The hand of a small robot arm swings ±120° in a fork and contains the motor that turns the tool. Datum: swing axis y (left), tool axis x (forward), in mm.

- Fork: inner faces y=±34.5, floor 60 from the swing axis.
- Reducer on the left: 70 across, seat y=25, eight M3 on 64, the first 22.5° from x.
- Bearing on the right: 37 across, 7 wide, outer face y=-33, with a 1.5 spring washer behind it. The motor's leads enter through it.
- Tool motor: 40 square, 87 long, front face x=38, flange 6 thick; corners rounded to 53 across, and behind the flange hollowed 8.4 across on 46; the last 18 round, 33.3 across; sockets on its right side at x=0.
- Motor adapter: pilot 55 by 1.5, seat x=38, four M3 on 49, ±15° from the vertical.
- Fork's stop pin: 5 across, in a polyurethane sleeve 7.8 across, 29 behind the axis, ends at y=-29.5.
- Zero mark: 8 across, 3 deep, left face, x=-33, z=-25.
- 15 N m peak about y.

The motor fills most of the space that the fork leaves. I make the housing 66 mm wide, 1.5 mm clear on each side, and round its rear so that it sweeps 58 mm, 2 mm short of the fork's floor.

It is sand cast in A356-T6 round one core, which forms the motor pocket and the way in for the leads. The pocket is then milled to 41.2 mm square, 0.6 mm clear of the motor all round.

Between the reducer's seat and this pocket remain 25 - 20.6 = 4.4 mm. The four reducer screws over the pocket get only that much thread. The other four stand beside it and are tapped 10.5 mm deep.

A curved groove in the right face, 8.6 mm wide and 4 mm deep, follows the stop pin's path and ends just past the travel. The drive's peak presses the pin with 15 / 0.029 = 517 N, or about 19 MPa over 7.8 × 3.5 mm.

The part in CadQuery (millimetres):

```python
"""Swing housing."""

import math
import cadquery as cq

A5_TRAVEL = 120
LEAD = 0.5  # lead-in chamfer
PITCH = {3: 0.5}
GEAR_OD, GEAR_LENGTH, GEAR_OUTER_PCD, GEAR_SCREW = 70, 17.5, 64, 3
WAVE_ROOM = 1.5
MOTOR_LENGTH, MOTOR_CAP = 87, 18
MOTOR_FLANGE = 6
BEARING_OD, BEARING_WIDTH = 37, 7  # 6805
A5_FACE = 42.5
A6_FACE = 39.5
A6_OD = 58
A6_PCD = 49
A6_LONG = (15, 165, 195, 345)
A6_POCKET = 41.2
A5_GAUGE = (-33, -25)
MARK_D = 8
MARK_T = 3
SWING_OUTLINE = [(-43, -16, 12, 200), (0, 0, 39, 200), (-43, 16, 12, 90)]
SWING_HALF = 33
A5_STOP, A5_TRACK, A5_BUFFER = (-29, 0), (8.6, 4), (5, 7.8, 5)  # the stop pin, its groove in the swing housing, and its sleeve


def polar(r, angle):
    return r * math.cos(math.radians(angle)), r * math.sin(math.radians(angle))


def circle(pcd, angles):
    """Points of a bolt circle."""
    return [polar(pcd / 2, a) for a in angles]


def leftward(y):
    return cq.Workplane(cq.Plane(origin=(0, y, 0), xDir=(1, 0, 0), normal=(0, 1, 0)))


def rightward(y):
    return cq.Workplane("XZ", origin=(0, y, 0))


def forward(x):
    return cq.Workplane(cq.Plane(origin=(x, 0, 0), xDir=(0, 0, -1), normal=(1, 0, 0)))


def turned(workplane, points, profile):
    """A half section (r, z) revolved about the workplane's normal at each point."""
    tool = cq.Workplane("XZ").polyline(profile).close().revolve(360, (0, 0), (0, 1)).val()
    return workplane.pushPoints(points).eachpoint(lambda loc: tool.moved(loc), True)


def bore(workplane, d, depth):
    r = d / 2
    return turned(workplane, [(0, 0)], [(0, 0), (r + LEAD, 0), (r, -LEAD), (r, -depth), (0, -depth)])


def tap(workplane, points, d, depth):
    """A tapped hole is drilled three pitches deeper than its thread."""
    r, core, end = d / 2, (d - PITCH[d]) / 2, depth + 3 * PITCH[d]
    return turned(workplane, points, [(0, 0), (r, 0), (r, -depth), (core, -depth), (core, -end), (0, -end - 0.36 * core)])


def outline(knots, y, inset=0):
    """A closed chain of tangent arcs in the side plane at y."""
    links = []
    for (x0, z0, r0, link), (x1, z1, r1, _) in zip(knots, [*knots[1:], knots[0]]):
        a, b = complex(x0, z0), complex(x1, z1)
        along = ((link - r0) ** 2 - (link - r1) ** 2 + abs(b - a) ** 2) / (2 * abs(b - a))
        centre = a + (b - a) / abs(b - a) * complex(along, math.sqrt((link - r0) ** 2 - along ** 2))
        links.append((centre, link, (a - centre) / (link - r0), (b - centre) / (link - r1)))
    edges = []
    for (x, z, r, _), before, after in zip(knots, [links[-1], *links], links):
        for centre, radius, n0, n1 in ((complex(x, z), r, before[3], after[2]), after):
            turn = math.atan2((n1 / n0).imag, (n1 / n0).real) % math.tau
            spots = [centre + (radius - inset) * n0 * complex(math.cos(turn * k), math.sin(turn * k)) for k in (0, 0.5, 1)]
            edges.append(cq.Edge.makeThreePointArc(*(cq.Vector(p.real, y, p.imag) for p in spots)))
    return cq.Wire.assembleEdges(edges)


A5_SHORT, A5_LONG = (22.5, 157.5, 202.5, 337.5), (67.5, 112.5, 247.5, 292.5)  # the flexspline's screws over the motor's pocket, and beside it
A5_SEAT, A6_SEAT = A5_FACE - GEAR_LENGTH, A6_FACE - 1.5
A6_POCKETS = [(7.2, MOTOR_LENGTH - MOTOR_CAP + 1), (4.5, MOTOR_FLANGE + 1)]  # corner radius and depth, for the motor's body and its flange


def swing_outside():
    levels = [(-SWING_HALF, SWING_HALF / 50), (0, 0), (SWING_HALF, SWING_HALF / 50)]
    slab = cq.Solid.makeLoft([outline(SWING_OUTLINE, y, inset) for y, inset in levels], True)
    plan = cq.Workplane("XY").rect(114, 2 * SWING_HALF + 8).extrude(50, both=True).edges("|Z").fillet(22)
    nose = cq.Workplane("YZ", origin=(10, 0, 0)).circle((A6_OD + 3) / 2).extrude(A6_FACE - 10)
    return cq.Workplane(obj=slab).intersect(plan).union(nose)


def swing_room():
    """The core for the A6 motor's pocket and the way to its sockets, with stock for milling"""
    depth = A6_POCKETS[0][1]
    body = (
        cq.Workplane("YZ", origin=(A6_SEAT + 1.5 - depth, 0, 0))
        .rect(A6_POCKET - 4, A6_POCKET - 4)
        .extrude(depth + 4)
        .edges("|X")
        .fillet(6)
    )
    cap = cq.Workplane("YZ", origin=(A6_SEAT - MOTOR_LENGTH - 2, 0, 0)).circle((A6_POCKET - 4.4) / 2).extrude(MOTOR_CAP + 4)
    way = rightward(0).circle(28 / 2).extrude(SWING_HALF + 3)
    return body.union(cap).union(way)


def a6_pocket(corner, depth):
    return cq.Workplane("YZ", origin=(A6_SEAT, 0, 0)).rect(A6_POCKET, A6_POCKET).extrude(-depth).edges("|X").fillet(corner)


def a5_reach():
    """The groove's ends meet the stop pin's sleeve half a degree past the travel of A5"""
    return A5_TRAVEL + 0.5 - math.degrees((A5_TRACK[0] - A5_BUFFER[1]) / 2 / -A5_STOP[0])


def a5_track():
    (width, depth), reach = A5_TRACK, a5_reach()
    inner, outer = -A5_STOP[0] - width / 2, -A5_STOP[0] + width / 2
    return (
        rightward(-SWING_HALF)
        .moveTo(*polar(outer, 180 - reach))
        .threePointArc((-outer, 0), polar(outer, 180 + reach))
        .tangentArcPoint(polar(inner, 180 + reach), relative=False)
        .threePointArc((-inner, 0), polar(inner, 180 - reach))
        .tangentArcPoint(polar(outer, 180 - reach), relative=False)
        .close()
        .extrude(-depth)
    )


swing = swing_outside().cut(swing_room())
for size in A6_POCKETS:
    swing = swing.cut(a6_pocket(*size))
swing = swing.cut(a5_track())

# The flexspline's seat in the left side, and the support bearing's in the right
swing = swing.cut(bore(leftward(SWING_HALF), GEAR_OD, SWING_HALF - A5_SEAT))
swing = swing.cut(bore(rightward(-SWING_HALF), BEARING_OD, BEARING_WIDTH + WAVE_ROOM))
for angles, depth in ((A5_SHORT, 7), (A5_LONG, 10.5)):
    swing = swing.cut(tap(leftward(A5_SEAT), circle(GEAR_OUTER_PCD, angles), GEAR_SCREW, depth))
swing = swing.cut(rightward(-SWING_HALF).circle(32 / 2).extrude(-15))
swing = swing.cut(
    cq.Workplane("XZ", origin=(A5_GAUGE[0], SWING_HALF, A5_GAUGE[1])).circle(MARK_D / 2).extrude(MARK_T)
)

# The seat and screws of A6
swing = swing.cut(bore(forward(A6_FACE), A6_OD - 3, 1.5))
swing = swing.cut(tap(forward(A6_SEAT), circle(A6_PCD, A6_LONG), 3, 10))

result = swing
```
